- Job: close the back of a motor drive in a walking robot's leg, over its driver board.
- Datum: the motor axis and the rear face of the stator carrier; backward is positive.
- Carrier: 101 mm across. Three pads stand 1 mm proud, with their outer edges on a 72.96 mm circle. Six 2.9 mm holes on a 94 mm circle lead to M2.5 threads in the housing beyond.
- Board: 72 mm across, from 1 to 2.6. Leave 5 mm free behind it for its parts.
- Socket on the board: midway between two of the carrier's six screw holes, 16 wide, from 17 to 33 mm off the axis, reaching back to 10.6. Its 16 mm wide plug enters radially from outside, and its underside is at 2.8.
- Nothing should stand further back than the socket.
- Loads: handling, and the pull of screws that also clamp the carrier.
- Indoor air. 4,800 pieces a year.

This is a shallow cup with a flange, all round but for one opening, so it is turned from 6061 in two chuckings. The slot is then milled, the holes are drilled and the piece is anodised.

The flange is 2 mm thick and 101 mm across, flush with the carrier, and spreads the pull of six screws. The cup's 73 mm bore fits over the carrier's pads with 0.02 mm of play on the radius. That centres the cover without a spigot of its own, and leaves 0.5 mm round the board.

The floor is 1.5 mm thick and ends at 9.5 mm, inside the socket's 10.6. It leaves 5.4 mm behind the board.

A 17.4 mm slot runs from inside the socket out through the cup's wall, with 0.7 mm at each side of the socket. It stops 0.5 mm above the flange, so the flange stays a whole ring and the plug passes 0.3 mm over the slot's floor.

The model, in build123d:

```python
"""Leg rear cover. Z is the motor axis and points forward: the carrier's rear face is z = -45, and backward is -Z. The socket lies toward +X."""

import math
from types import SimpleNamespace as Sizes
from build123d import *

X, Y, Z = Vector(1, 0, 0), Vector(0, 1, 0), Vector(0, 0, 1)


def sin(degrees):
    return math.sin(math.radians(degrees))


def cos(degrees):
    return math.cos(math.radians(degrees))


CLEAR = {2: 2.4, 2.5: 2.9, 3: 3.4, 4: 4.5, 5: 5.5, 6: 6.6, 8: 9}
CUT = Mode.SUBTRACT


def polar(radius, angles):
    return [(radius * cos(a), radius * sin(a)) for a in angles]


def spaced(count, first=0.0):
    return [first + 360 * k / count for k in range(count)]


def joined(bends):
    """The face inside a chain of (arrive, middle, leave) points: arcs with straight lines between them."""
    edges = []
    for (a, m, b), (c, _, _) in zip(bends, bends[1:] + bends[:1]):
        edges += [Edge.make_three_point_arc(a, m, b)] if (a - b).length > 1e-6 else []
        edges += [Edge.make_line(b, c)] if (b - c).length > 1e-6 else []
    face = Face(Wire(edges))
    return face if face.normal_at().Z > 0 else -face


def outline(corners):
    """A polygon; a corner (u, v, r) is rounded."""
    points, bends = [Vector(*c[:2]) for c in corners], []
    for k, p in enumerate(points):
        a, b, r = (points[k - 1] - p).normalized(), (points[(k + 1) % len(points)] - p).normalized(), (*corners[k], 0)[2]
        half = a.get_angle(b) / 2
        bends.append((p + a * (r * cos(half) / sin(half)), p + (a + b).normalized() * (r / sin(half) - r), p + b * (r * cos(half) / sin(half))) if r else (p, p, p))
    return joined(bends)


def panel(u0, u1, v0, v1, r=0):
    return outline([(u0, v0, r), (u1, v0, r), (u1, v1, r), (u0, v1, r)])


def prism(face, axis, lo, hi):
    """A sketch drawn along an axis. Its coordinates: y, z along X; x, z along Y; x, y along Z; or those of a plane."""
    plane, along = (axis, axis.z_dir) if isinstance(axis, Plane) else (Plane.YZ if axis == X else Plane.XZ if axis == Y else Plane.XY, axis)
    return Solid.extrude(Pos(along * lo) * (plane * face), along * (hi - lo))


def pad(face, axis, lo, hi, mode=Mode.ADD):
    add(prism(face, axis, lo, hi), mode=mode)


def pocket(face, axis, lo, hi):
    pad(face, axis, lo, hi, CUT)


def on_plane(plane, spots, height=0.0):
    return [plane.from_local_coords((u, v, height)) for u, v in spots]


def holes(points, along, diameter, depth):
    with Locations([Plane(p, z_dir=along).location for p in points]):
        Cylinder(diameter / 2, depth, align=(Align.CENTER, Align.CENTER, Align.MIN), mode=CUT)


def turn(profile):
    """Revolves a profile of (radius, z) about Z; a third value is the corner's chamfer."""
    points, corners = [Vector(*c[:2]) for c in profile], []
    for k, p in enumerate(points):
        c = (*profile[k], 0)[2]
        corners += [p + (q - p).normalized() * c for q in (points[k - 1], points[(k + 1) % len(points)])] if c else [p]
    revolve(Plane.XZ * outline([(p.X, p.Y) for p in corners]), Axis.Z)


LEG_SOCKET = Sizes(name="Leg", length=16, width=16, height=8, pins=[(-6, 3.6), (-6, -3.6)], hole=2.8, plug=14, grams=5, amps="30 A, 60 peak")
LEG = Sizes(name="Leg", reducer="Leg", flange=59, bolt_circle=54.5, bolts=8, m=4, bolt_length=20, layers=(6, 2, 3), case_angles=spaced(4, 45), case_length=10, clock=(4, 16), nose=44, seat=12, face=16,
            bore=25, race=40, width=13, shoulder=11, seal=(30, 36), hub=6, pilot=9, out_m=6, out_spots=polar(18.5, (0, 50, 130, 180, 230, 310)), dowel=(8, 26, 8), dowel_spots=polar(18.5, (90, 270)),
            gear=-14, stage=25, web=2.2, hat=1.5, stator=(30, 44.3, -41.5, -17.5), phase=(33, 2.5), wall=3, cup=(48.5, 50.5), grooves=7, back=-54.5, board=36, board_circle=32.5, small_m=2.5, rim=2, rim_length=8,
            socket=LEG_SOCKET, sockets=[(33, 0)], shims=dict(outer=(31.5, 40), inner=(25, 30)), ratio=25, efficiency=0.9, rated=2.9, peak=8.4, rpm=2100, crossed="CRBH 5013 UU, 50 x 80 x 13",
            motor="frameless motor 96 x 24, stack 18, with thermistor, 48 V, 2.9 N m, 8.4 peak at 40 A", gears="100 N m, 280 peak", grams=dict(outer=170, inner=120, case=555, carrier=125, sun=25, stator=375, rotor=145))
COVER = 1.5
COVER_ANGLES = spaced(6, 30)


def wall_levels(d):
    """Back and front of the stator carrier's wall."""
    return d.stator[2] - 0.5 - d.wall, d.stator[2] - 0.5


def cover_spots(d):
    return polar(d.cup[0] - 0.6 * d.small_m, COVER_ANGLES)


d = LEG

face, inner = wall_levels(d)[0], d.board + 0.5
(mouth, aside), rim, outer = d.sockets[0], face - d.rim, inner + 2
with BuildPart() as cover:
    turn([(inner, face, 0.3), (d.cup[1], face, 0.3), (d.cup[1], rim, 1), (outer, rim), (outer, d.back, 1.5), (0, d.back), (0, d.back + COVER), (inner, d.back + COVER)])
    holes(on_plane(Plane.XY, cover_spots(d), face), -Z, CLEAR[d.small_m], d.rim)
    pocket(panel(mouth - d.socket.length - 1.5, d.flange, -aside - d.socket.width / 2 - 0.7, aside + d.socket.width / 2 + 0.7, 3.2), Z, d.back, rim - 0.5)  # for the socket and its plug

result = cover.part
```
